This part closes the vane motor in a tilting barrel, lets in its air and carries the face that centres the barrel. Stations are from the tilt centre, rearward positive.

- Motor end plate at -8.5: clamp it outside its 17 mm bearing seat, back a 16.8 mm wave spring (40 N) and shut that seat off from supply air. The plate's inlet opens beyond radius 9.6.
- Barrel: 25 mm bore to -5, M27 × 1 from -3 to +3, 27.4 mm bore to +7.3; seal with a 25 × 1.5 O-ring.
- Air post: 10.5 mm head from -2.5, O-ring for an 11 mm bore at 0; 12 mm from +5.5. An 18 mm hub reaches forward to +6.
- 6.3 bar; pass about 8.3 l/s.
- A hard washer, 35 × 52 mm, presses at +11 with 40 to 166 N, and up to 188 N at full tilt; tipping must take 6 to 25 N at 164 mm.
- Stop at 4 degrees on a ring face at +6, 50 to 55 mm across; from there rearward the housing's bore is 55 mm.
- Hand-tool removal. 500 a year.

The tipping lever follows from the forces: 25 × 164 / 166 is about 24.7 mm. A 52 mm flange with a 1.5 mm edge radius gives 24.5 mm and matches the washer. The edge rolls and slides under load, so I turn the cap from 16MnCr5, case-harden the flange and grind it. Its underside stands 1.8 mm above the stop ring, which is 25.8 × sin 4°, so it lands at full tilt.

The 19.6 mm nose clamps the end plate, its wall backs the wave spring, and its 1.2 mm web closes off the bearing. Air therefore has to leave sideways, through four 1.5 mm holes in the nose. Their 7.1 mm² at 7.3 bar absolute pass about 8.3 l/s, so they are the motor's metering jets.

The 11 mm bore lets the post's O-ring rock at the tilt centre, with a slanted lead-in for fitting it. A 20.6 mm well clears the hub by 1.3 mm a side, more than the 0.8 mm its mouth swings. Two 3 mm holes take a face spanner.

The part in FreeCAD (millimetres):

```python
"""Motor cap. The solid's origin is on the nose's front face, 8.5 mm ahead of the tilt centre, with +z rearward.
The stations below (names in _Z) put the tilt centre at 144."""

import FreeCAD as App
import Part
from FreeCAD import Vector
from math import cos, radians, sin, tan

TILT = 4
MOTOR_Z = 81.5
PLATE_L = 9.5
CYLINDER_L = 35
CYLINDER_Z = MOTOR_Z + PLATE_L
REAR_PLATE_Z = CYLINDER_Z + CYLINDER_L
PIVOT_Z = 144
CARRIER_END_Z = 150
CAP_THREAD, CAP_SEAL_D, CAP_HOLE_D, CAP_PCD = (27, 1), 27.4, 3, 32
CAP_Z = REAR_PLATE_Z + PLATE_L
CAP_NOSE_D, CAP_NOSE_L, CAP_WEB = 19.6, 6, 1.2  # the nose clamps the motor and shuts the rear bearing off from the supply
FEEDS, FEED_D, FEED_Z = 4, 1.5, 139  # metering jets that lead the air round the nose; their size sets the free speed and the air use
CAP_WELL_D, CAP_WELL_Z = 20.6, 149  # room for the thrust ring's hub
FLANGE_D, FLANGE_EDGE, FLANGE_R, FLANGE_TOP_Z = 52, 0.2, 1.5, 155  # the rounded edge lifts the thrust ring
FLANGE_Z = round(PIVOT_Z + (CARRIER_END_Z - PIVOT_Z + (FLANGE_D / 2 - FLANGE_EDGE) * sin(radians(TILT))) / cos(radians(TILT)), 2)
CORD_GROOVE_W = 2.15
CAP_RING_D = 25
SWIVEL_D = 11


def P(d, z, c=0, r=0):
    """A corner: diameter, station, chamfer, radius."""
    return Vector(d / 2, 0, z - CAP_Z), c, r


def relief(thread, z, w):
    """The groove in which a thread (diameter, pitch) ends."""
    d = round(thread[0] - 1.4 * thread[1], 1)
    return [P(thread[0], z), P(d, z), P(d, z + w)]


def circle(pcd, count, first=0):
    return [(pcd / 2 * cos(radians(first + k * 360 / count)), pcd / 2 * sin(radians(first + k * 360 / count))) for k in range(count)]


def broken(before, corner, after):
    """The points of a corner: itself, the ends of its chamfer, or the ends and middle of its radius."""
    p, c, r = corner
    if not (c or r):
        return [p]
    u, v = (before[0] - p).normalize(), (after[0] - p).normalize()
    half = u.getAngle(v) / 2
    back = c or r / tan(half)
    middle = [p + (u + v).normalize() * (r * (1 / sin(half) - 1))] if r else []
    return [p + u * back, *middle, p + v * back]


def half_section(rows):
    """The face that a turned piece is revolved from, with its chamfers and radii."""
    corners = [broken(rows[k - 1], row, rows[(k + 1) % len(rows)]) for k, row in enumerate(rows)]
    edges = []
    for last, corner in zip(corners[-1:] + corners, corners):
        edges.append(Part.LineSegment(last[-1], corner[0]).toShape())
        if len(corner) > 1:
            edges.append((Part.LineSegment if len(corner) == 2 else Part.Arc)(*corner).toShape())
    return Part.Face(Part.Wire(edges))


def radial(turn, r, z):
    """A point at radius r and the direction outward from it."""
    out = Vector(sin(radians(turn)), -cos(radians(turn)), 0)
    return out * r + Vector(0, 0, z), out


CAP_THREAD_Z = CAP_Z + CAP_NOSE_L
CAP_SEAL_Z = CAP_THREAD_Z + 5.5
CAP_RING_Z = CAP_SEAL_Z + 1.3
CAP_OUTSIDE = [
    P(CAP_NOSE_D, CAP_Z), P(CAP_NOSE_D, CAP_THREAD_Z, r=0.5), P(CAP_THREAD[0], CAP_THREAD_Z, 0.6),
    *relief(CAP_THREAD, CAP_SEAL_Z - 1, 1.3),
    P(CAP_SEAL_D - 0.1, CAP_SEAL_Z + 0.3), P(CAP_SEAL_D - 0.1, CAP_RING_Z),
    P(CAP_RING_D, CAP_RING_Z), P(CAP_RING_D, CAP_RING_Z + CORD_GROOVE_W),
    P(CAP_SEAL_D - 0.1, CAP_RING_Z + CORD_GROOVE_W), P(CAP_SEAL_D - 0.1, FLANGE_Z),
    P(FLANGE_D, FLANGE_Z, FLANGE_EDGE), P(FLANGE_D, FLANGE_TOP_Z, r=FLANGE_R)]
CAP_INSIDE = [
    P(0, CAP_Z), P(0, CAP_Z + CAP_WEB), P(SWIVEL_D, CAP_Z + CAP_WEB),
    P(SWIVEL_D, CAP_WELL_Z - 2.5), P(SWIVEL_D + 2.4, CAP_WELL_Z),  # 25 degree lead-in for the O-ring
    P(CAP_WELL_D, CAP_WELL_Z, r=0.5), P(CAP_WELL_D, FLANGE_TOP_Z, 0.4)]
CAP_HOLE_AT = circle(CAP_PCD, 2)

cap = half_section(CAP_OUTSIDE + CAP_INSIDE[::-1]).revolve(Vector(0, 0, 0), Vector(0, 0, 1), 360)
for k in range(FEEDS):
    cap = cap.cut(Part.makeCylinder(FEED_D / 2, CAP_NOSE_D, *radial(k * 360 / FEEDS, SWIVEL_D / 4, FEED_Z - CAP_Z)))
for x, y in CAP_HOLE_AT:  # for a face spanner
    cap = cap.cut(Part.makeCylinder(CAP_HOLE_D / 2, FLANGE_TOP_Z - FLANGE_Z, Vector(x, y, FLANGE_Z - CAP_Z)))

result = cap
Part.show(result)
```
